This is the front of a sealed outdoor switch, with a cable bay at its foot; it sees rain, frost and 150 N of wind. Taking x from the centre line, y up and z forward, a casting closes it from behind at z = -12 + 0.03y, plus 0.17 per mm beyond x = ±59. Round the M32 gland the joint steps back, by 10 at y = 32, fading to nothing at y = 109; the step is 22 wide at its back and widens by 2.6 per mm toward the front. The joint has a sponge seal, which runs across at y = 40.7 and 280 and up the sides at x = ±72.2 at the foot, ±72.5 at y = 55, ±76.8 at y = 58.5 and ±78.2 from y = 128 up, and 3.5 mm screws 8.5 in from each side at y = 52, 111, 170, 229 and 288 and at x = ±30, y = 35.2. Below y = 140 a door covers the bay: it hangs on 2.5 mm pins at y = 52 and 119 on the left, closes with M4 screws at x = ±85, y = 131.5 and x = ±77, y = 35, and carries a soft sealing ring; cables rise through M25 glands at x = ±52.5, z = 5.5 and an M32 at x = 0, z = 1.2, beside an M8 vent at x = -27, z = 15.5. Across the top of the bay, from y = 132 to 133.5, stands a plate with four module ports, the fourth at x = 65; it reaches out to x = ±75.8 and forward to z = 27.6, where its edge enters a slot in this part. A cap covers the open top from y = 304. We need 4,000 a year.

Bosses, gland wall and hinge lugs in one piece call for an injection moulding, here in flame-retardant polycarbonate with a 2.5 mm skin. One slide forms the gland wall.

An inner wall, about 2 mm thick at the joint, presses on the case seal. Every screw stands outside it, so no screw hole needs sealing. Ribs of 1.4 mm tie the side and top screw bosses to this wall, and stop 5 mm short of the joint so that rain can run down behind them.

The bay's opening has a raised rim with a crest only 0.8 wide; a narrow crest pushes the soft ring, and so the door, less. Ribs beside the M25 seats keep those glands from turning. The M32 gland screws into a tapped collar, with about 7 mm of thread. Bosses of 9 mm take brass inserts for the door screws, which are opened often.

CAD program (build123d, mm):

```python
"""Shell."""

from functools import cache
from math import atan, hypot, radians, tan
from build123d import *

WIDTH = 196.5
FRONT = 36
WALL = 2.5
DRAFT = 0.7
DEEP_DRAFT = 0.55
WIDEST_AT, SIDE_BOW, CROWN_AT, FRONT_BOW = 255, 2050, 205, 3600  # heights and radii of the two bows
CHAMFER, CHAMFER_SLOPE, SIDE_LEAN, SIDE_R = 24.5, 0.7, 0.11, 6
FRONT_RADII = [(-30, 42), (155, 19), (340, 6)]  # height, radius of the front corners
CASE_FOOT = 32
DOOR_SEAM = 140
CAP_SEAM = 304
PART_Z, PART_LEAN, PART_RISE, BACK_FLAT = -12, 0.03, 0.17, 59  # where shell and chassis meet
BULGE, BULGE_TOP, BULGE_FADE = 10, 11, 0.16  # the parting steps back round the middle gland
SLIDE_X, GLAND_WALL, NUT_Y, SEAL_WALL, SEAL_X, SEAL_TOP = 72, 39.8, 43.1, 1.8, 78.2, 280
SEAL_PATH = [(72.2, GLAND_WALL + SEAL_WALL / 2), (72.5, 55), (76.8, 58.5), (SEAL_X, 128), (SEAL_X, SEAL_TOP)]  # steps out, so that a module goes straight into port 4
TIE, DRAIN = 1.4, 5  # ribs from the screw bosses to the sealing wall, and the gap that rain runs through behind them
OPENING = [(58, 43.5), (75, 58.5), (75.5, 118), (68.5, 129)]
RIM = 2.2
DECK = 5.5
FRAME_INSET = 3.5
BEAD = 0.8  # the rim's crest is narrow, so that the gasket's push hardly bows door and deck apart
DOOR_GASKET = (4, 3.1)
DOOR_SQUEEZE = 1.15
SIDE_GLAND, MIDDLE_GLAND, VENT, COLLAR = (52.5, 5.5), (0, 1.2), (-27, 15.5), (39, 4)  # x, z; diameter, height
SIDE_THREAD, MIDDLE_THREAD, VENT_THREAD, GLAND_PITCH = 25, 32, 8, 1.5  # metric gland threads
NUT_ROOM = 17.2
SIDE_FLATS, KEY = 32, (1.5, 2.5)  # ribs along two flats keep a side gland from turning
SIDE_GLANDS = [(s * SIDE_GLAND[0], SIDE_GLAND[1]) for s in (-1, 1)]
GLAND_HOLES = [*[(at, SIDE_THREAD + 0.4) for at in SIDE_GLANDS], (MIDDLE_GLAND, MIDDLE_THREAD - GLAND_PITCH - 0.3), (VENT, VENT_THREAD + 0.3)]
DOOR_SCREWS = [(s * x, y) for x, y in ((85, 131.5), (77, 35)) for s in (-1, 1)]
INSERT_Z = 6
INSERT_BOSS = 9
POCKET = 12.4
HINGE_AT = (52, 119)
HINGE_Z = 2
KNUCKLE_R = 3
LUG = 4
PIN = (2.5, 12)
SCREW_ROWS = [52 + 59 * i for i in range(5)]
SCREW_EDGE = 8.5
FOOT_SCREW = (30, 35.2)
PILOT = 2.9
FOOT_BOSS = 3
PLATE_Y = 132
PLATE_T = 1.5
PLATE_X = 75.8
UP = (Align.CENTER, Align.CENTER, Align.MIN)
CUT, KEEP = Mode.SUBTRACT, Mode.INTERSECT


def half_width(y):
    return WIDTH / 2 - (y - WIDEST_AT) ** 2 / (2 * SIDE_BOW)


def front(y):
    return FRONT - (y - CROWN_AT) ** 2 / (2 * FRONT_BOW)


def parting(x, y):
    return PART_Z + PART_LEAN * y + PART_RISE * max(abs(x) - BACK_FLAT, 0)


def side(y, z):
    return half_width(y) - SIDE_LEAN * (z - parting(half_width(y), y))


def both(points):
    """A right half and its mirror image, as one outline."""
    return [*points, *[(-x, y) for x, y in reversed(points)]]


def rectangle(x0, x1, y0, y1):
    return [(x0, y0), (x1, y0), (x1, y1), (x0, y1)]


CASE_SCREWS = [(s * x, y) for x, y in [*[(half_width(y) - SCREW_EDGE, y) for y in SCREW_ROWS], FOOT_SCREW] for s in (-1, 1)]
HINGE_ENDS = [Vector(-side(y, HINGE_Z) - 1, y, HINGE_Z) for y in HINGE_AT]
HINGE_AXIS = (HINGE_ENDS[1] - HINGE_ENDS[0]).normalized()
HINGES = [Plane(at, x_dir=HINGE_AXIS.cross(Vector(0, 0, -1)), z_dir=HINGE_AXIS) for at in HINGE_ENDS]  # x outward, y to the front


def prism(outline, z0, z1, draft=0, grow=0, r=0):
    """An outline at z0, grown and rounded, that narrows by draft toward z1."""
    with BuildPart() as piece:
        for z, more in ((z0, grow), (z1, grow - abs(z1 - z0) * tan(radians(draft)))):
            with BuildSketch(Plane.XY.offset(z)) as section:
                Polygon(*outline, align=None)
                if r:
                    fillet(section.vertices(), r)
                if more:
                    offset(amount=more, kind=Kind.INTERSECTION)
        loft(ruled=True)
    return piece.part


def peg(x, y, z0, z1, d, draft=DRAFT):
    """A round boss or core pin, d across at its tip z1."""
    length, base = abs(z1 - z0), Plane((x, y, z0), z_dir=(0, 0, z1 - z0))
    return Solid.make_cone(d / 2 + length * tan(radians(draft)), d / 2, length, base) if draft else Solid.make_cylinder(d / 2, length, base)


def across(profile, x0, x1):
    """A profile in y and z, from x0 to x1."""
    with BuildPart() as piece:
        with BuildSketch(Plane.YZ.offset(x0)):
            Polygon(*profile, align=None)
        extrude(amount=x1 - x0, dir=(1, 0, 0))
    return piece.part


def along(section, y0, y1, lean=0):
    """A section in x and z, from y0 to y1, that comes forward by lean."""
    with BuildPart() as piece:
        with BuildSketch(Plane.XZ.offset(-y0)):
            Polygon(*section, align=None)
        extrude(amount=(y1 - y0) * hypot(1, lean), dir=(0, 1, lean))
    return piece.part


def above(y):
    """All above a seam at height y, which rises by the draft toward the front."""
    rise = 90 * tan(radians(DRAFT))
    return across([(y - rise, -90), (y + rise, 90), (400, 90), (400, -90)], -160, 160)


def face_section(y, drop, inset, layer=0):
    """Flat front, chamfer and leaning side at height y."""
    kink, top = half_width(y) - CHAMFER - layer * tan(atan(CHAMFER_SLOPE) / 2), front(y) - drop - layer
    run = (side(y, top) - inset - kink) / (1 - SIDE_LEAN * CHAMFER_SLOPE)
    return [(kink + run, top - CHAMFER_SLOPE * run), (kink, top)]


@cache
def body(drop=0, inset=0, layer=0):
    """The bowed form of shell and door, with its front set back by drop and its sides by inset, less an even layer off front and chamfers."""
    with BuildPart() as piece:
        for y, r in FRONT_RADII:
            with BuildSketch(Plane.XZ.offset(-y)) as section:
                Polygon(*both([(side(y, -60) - inset, -60), *face_section(y, drop, inset, layer)]), align=None)
                _, shoulders, corners = section.vertices().group_by(Axis.Y)
                fillet(shoulders, SIDE_R - min(inset, 3))
                fillet(section.vertices().group_by(Axis.Y)[-1], r)
        loft()
    return piece.part


def bulge(shift):
    z = parting(0, 0) + shift - BULGE - (BULGE_FADE - PART_LEAN) * CASE_FOOT
    return along(both([(BULGE_TOP, z), (BULGE_TOP + 26, z + 20)]), 0, 125, BULGE_FADE)


@cache
def behind(shift=0):
    """All behind the joint between shell and chassis."""
    section = both([(160, -110), *[(x, parting(x, -40) + shift) for x in (160, BACK_FLAT)]])
    return along(section, -40, 380, PART_LEAN) - bulge(shift)


def band(outline, inner, outer, z0=-40, z1=40, draft=0):
    """A wall that follows an outline, and thickens by draft toward z1."""
    return prism(outline, z0, z1, -draft, outer, 5) - prism(outline, z0, z1, draft, inner, 5)


def pocket(x, y, grow=0):
    """Room for a screw tube of the door, open to the side."""
    s, r = x / abs(x), POCKET / 2
    return prism(rectangle(x - s * r, x + s * 30, y - r, y + r), INSERT_Z - grow, 40, -1.5, grow, r - 0.2)


def shell_form(depth):
    """The upper shell and the cable bay's frame, depth under their skin."""
    return (body(depth, depth) & above(DOOR_SEAM + depth)) + (body(DECK + depth, FRAME_INSET + depth) - above(DOOR_SEAM + depth + 1))


def case_pilot(x, y):
    """The cored hole for a chassis screw."""
    end = FOOT_BOSS - 2 if y < GLAND_WALL else 11 if y < DOOR_SEAM else 19.5
    return peg(x, y, -20, end, PILOT - 2 * (end - parting(x, y)) * tan(radians(DEEP_DRAFT)), DEEP_DRAFT)


@cache
def shell_moulding():
    inside, deck, half = shell_form(WALL / 2), body(DECK + WALL / 2, FRAME_INSET + WALL / 2), SEAL_WALL / 2
    wall = band(both(SEAL_PATH), -half, half, -25, 40, DEEP_DRAFT)
    with BuildPart() as shell:
        add(shell_form(0) - shell_form(WALL))
        add(wall & inside)
        for x, y in CASE_SCREWS[:-2]:  # bosses, tied to the sealing wall
            u, v = x / abs(x) * (SEAL_X - 0.3 if y > 100 else SEAL_PATH[1][0] + 0.3), min(y, SEAL_TOP - 2.5)
            tie = prism([(x, y - TIE / 2), (u, v - TIE / 2), (u, v + TIE / 2), (x, y + TIE / 2)], parting(x, y) + DRAIN, 40, -0.5)
            add((peg(x, y, 40, parting(x, y) - 1, 7, 0.5) + tie) & inside)
        for x, y in DOOR_SCREWS[:2]:
            add(pocket(x, y, 2) & deck)
        for x, y in DOOR_SCREWS[2:]:  # a floor and a cross wall join the lower bosses to the gland wall
            corner = prism(rectangle(x * 0.85, x * 1.2, CASE_FOOT - 1, y + POCKET / 2 + 2), INSERT_Z - WALL, 40, -DRAFT)
            add((corner - prism(both(SEAL_PATH), -25, 45, r=5)) & deck)
        add([pocket(x, y) for x, y in DOOR_SCREWS], mode=CUT)
        add(prism(rectangle(-110, 110, CASE_FOOT, CAP_SEAM), -40, 40), mode=KEEP)
        add(prism(rectangle(-SLIDE_X, SLIDE_X, 20, GLAND_WALL), -40, 40), mode=CUT)
        # Cable bay: opening, sealing rim, and a flared slot for the port plate
        add(band(both(OPENING), RIM - BEAD, RIM, 10) & body(WALL, WALL, DOOR_GASKET[1] - DOOR_SQUEEZE) - body(DECK + WALL / 2))
        add(prism(both(OPENING), 10, 40, r=5) - body(DECK + WALL + 0.5), mode=CUT)
        flare = [(PLATE_Y + PLATE_T / 2 + u, z) for u, z in both([(PLATE_T / 2 + 2, 20), (PLATE_T / 2 + 0.15, 29)])]
        add(across(flare, -PLATE_X - 0.4, PLATE_X + 0.4) & body(DECK + WALL - 1), mode=CUT)
        # Bosses for the inserts and the two lowest chassis screws
        for x, y in DOOR_SCREWS:
            add(peg(x, y, INSERT_Z, INSERT_Z - 9.5, INSERT_BOSS))
            add(peg(x, y, INSERT_Z + 1, INSERT_Z - 7.5, 5, 0), mode=CUT)
        for x, y in CASE_SCREWS[-2:]:
            add([peg(x, y, -20, FOOT_BOSS, 7, 0), prism(rectangle(x - 3.5, x + 3.5, y, GLAND_WALL + 1), -20, FOOT_BOSS)])
        for (x, z), r in zip([*SIDE_GLANDS, MIDDLE_GLAND, VENT], (NUT_ROOM, NUT_ROOM, 18.5, 7.5)):  # seats for the lock nuts and the middle thread
            add(prism(rectangle(x - r, x + r, GLAND_WALL + 0.2, NUT_Y + 0.09), 30, z - r, DEEP_DRAFT) & deck)
        with BuildSketch(Plane.XZ.offset(-GLAND_WALL - 0.5)):
            with Locations(SIDE_GLANDS):
                RegularPolygon(SIDE_FLATS / 2 + 0.2 + KEY[0], 6, major_radius=False)
                RegularPolygon(SIDE_FLATS / 2 + 0.2, 6, major_radius=False, mode=CUT)
            Polygon(*rectangle(-60, 60, SIDE_GLAND[1] + 1, 30), align=None, mode=KEEP)
        extrude(amount=KEY[1] + 0.5, dir=(0, -1, 0))
        # Gland holes; the middle one has a collar and is tapped
        with Locations(Plane.XZ.offset(-GLAND_WALL - 1)):
            with Locations(MIDDLE_GLAND):
                Cylinder(COLLAR[0] / 2, COLLAR[1] + 1, align=UP)
            for at, d in GLAND_HOLES:
                with Locations(at):
                    Cylinder(d / 2, 12, mode=CUT)
        # Hinge lugs, round which the door folds right back
        with BuildSketch(*HINGES):
            Circle(KNUCKLE_R)
            Polygon((0, 0), (-1.5, -12), (-5, -12), (-6, KNUCKLE_R), (0, KNUCKLE_R), align=None)
        extrude(amount=LUG / 2, both=True)
        add(behind(), mode=CUT)
        add([case_pilot(x, y) for x, y in CASE_SCREWS], mode=CUT)
    return shell.part


with BuildPart() as shell:
    add(shell_moulding())
    with Locations(Plane.XZ.offset(-GLAND_WALL)), Locations(MIDDLE_GLAND):
        Cylinder(MIDDLE_THREAD / 2, 12, mode=CUT)
    with Locations(*HINGES):
        Cylinder(PIN[0] / 2 + 0.1, LUG + 2, mode=CUT)

result = shell.part
```
